One pattern of side is wanted for all three drawers of a chest, left and right, small and wide. Depths are from the drawer front's face, heights from the board that the drawer slides on, in mm.
- Front: 20 thick, top at 140. Its ends are rebated from depth 7 backward, as wide as this part needs.
- Drawer bottom: upper face at 9, rear edge at 425. The side stands on it.
- Drawer back: 10 thick, top at 132. It butts against the inner face, its rear at 425.
- The case guides the outer face with 0.75 of play. The board above is at 143.
- The smallest drawer is 393.5 wide outside and needs 350 clear inside.
- Loads: 200 N of pull along the side; about 30 N down on the rear of its top edge when the drawer is out.
- Humid summers must not jam it.
- 900 a year.

With 3 mm between drawer and case, swelling in height matters more than strength. I use cedar with the grain running front to back, quarter-sawn, because it then swells about half as much in height as a flat-sawn board.

The piece is a plain planed and sawn board, 10 x 418 x 131 mm. The length runs from the front's rebate to the bottom's rear edge, and the height brings its top level with the front. Two 10 mm sides leave 373.5 mm clear in the smallest drawer.

Six 2.9 mm holes pass through it, three at each end, for 3 mm bamboo pins into front and back. The 200 N pull puts 67 N on each front pin, before counting the glue. Three more holes from below take the bottom's pins. The cross holes go right through and the lower ones are central, so one board serves either hand.

The part in CadQuery (millimetres):

```python
"""Drawer side. The origin is the middle of its front lower edge, at depth 7 and height 9; y runs to the rear, z up."""

import cadquery as cq

HEIGHT = 365
BOARD = 20
BASE = 39
OPENING = (HEIGHT - BASE - 2 * BOARD) / 2
TOP_PLAY = 3
LENGTH, WALL, FLOOR, LIP = 425, 10, 9, 7  # the floor is plywood
PIN_LENGTH = 25
PIN_HOLE = 2.9
CORNER_PINS, FLOOR_PINS = (40, 80, 120), (60, 215, 370)
FRONT = OPENING - TOP_PLAY

ends = ((LIP + BOARD) / 2, LENGTH - WALL / 2)

corner_holes = (
    cq.Workplane("YZ", origin=(-WALL / 2, 0, 0))
    .pushPoints([(y - LIP, z - FLOOR) for y in ends for z in CORNER_PINS])
    .circle(PIN_HOLE / 2)
    .extrude(WALL)
)

floor_holes = (
    cq.Workplane("XY")
    .pushPoints([(0, y - LIP) for y in FLOOR_PINS])
    .circle(PIN_HOLE / 2)
    .extrude(PIN_LENGTH - FLOOR)
)

side = (
    cq.Workplane("XY")
    .box(WALL, LENGTH - LIP, FRONT - FLOOR, centered=(True, False, False))
    .cut(corner_holes)
    .cut(floor_holes)
)

result = side
```
